Wanted: the bearing for a swinging finger on a casting gripper, 600 pieces a year.

- The finger is a fork of two steel cheeks, 19 and 20 mm thick, each bored 25 mm. One bearing goes into each, from inside the fork.
- A fixed, hardened 20 mm pin, made 19.96 mm so that the bearings can turn on it, runs through both.
- A 20 mm aluminium wall stands in the fork's 22 mm gap. The bearings must also locate the finger along the pin, with 0.3 mm of play, and keep steel off the wall.
- Grease comes through a 3 mm hole in the pin, 9.4 mm from the cheek's inner face.
- Load: up to 9.3 kN; swing 15°, a few times a minute.
- Hot, with flash dust; greased once a week.

Slow swinging under load, with grease and dirt, suits phosphor bronze on a hard pin. A flange on the bush serves as the thrust washer, which saves a loose piece. It is 0.85 mm thick: the gap of 22 mm, less the wall and the play, divided by two. At 32 mm across it keeps the cheek off the aluminium.

The body is 18.8 mm long, so it stays inside even the thinner cheek. It is 0.06 mm over its 25 mm seat for a press fit. The bore is turned 0.05 mm large, because pressing closes it by about that much, to 20 mm. That leaves 0.04 mm of clearance on the pin.

A groove 3 mm wide runs round the bore at half length, over the pin's grease hole. It leaves 15.8 mm of bearing, and 9,300 / (20 × 15.8) gives 29 MPa. Seat, bore and groove are turned in one chucking to keep them concentric.

CAD program (build123d, mm):

```python
"""Pivot bush. Its flange is the finger's thrust washer; a groove leads the grease round the pin. Origin: under the flange."""

from build123d import *

PIVOT_PRESS = 0.06
PIVOT_CLOSES = 0.05  # by which a bush's bore closes to size when it is pressed in
SMALL_EDGE = 0.3
WALL = 20
PIVOT_D = 20
CHEEK = 19
FORK = 22
BUSH_D = 25
BUSH_FLANGE_D = 32
BUSH_SUNK = 0.2
END_PLAY = 0.3
BUSH_L, BUSH_FLANGE = CHEEK - BUSH_SUNK, (FORK - WALL - END_PLAY) / 2
GREASE_GROOVE = 3
GREASE_GROOVE_DEPTH = 0.5
ON_FLOOR = (Align.CENTER, Align.CENTER, Align.MIN)
HANGING = (Align.CENTER, Align.CENTER, Align.MAX)

with BuildPart() as bush:
    Cylinder((BUSH_D + PIVOT_PRESS) / 2, BUSH_L, align=ON_FLOOR)
    Cylinder(BUSH_FLANGE_D / 2, BUSH_FLANGE, align=HANGING)
    Hole((PIVOT_D + PIVOT_CLOSES) / 2)
    ends = bush.edges().filter_by(GeomType.CIRCLE).group_by(Axis.Z)
    chamfer(ends[0] + ends[-1], SMALL_EDGE)
    with Locations((0, 0, BUSH_L / 2)):
        Cylinder(PIVOT_D / 2 + GREASE_GROOVE_DEPTH, GREASE_GROOVE, mode=Mode.SUBTRACT)

result = bush.part
```
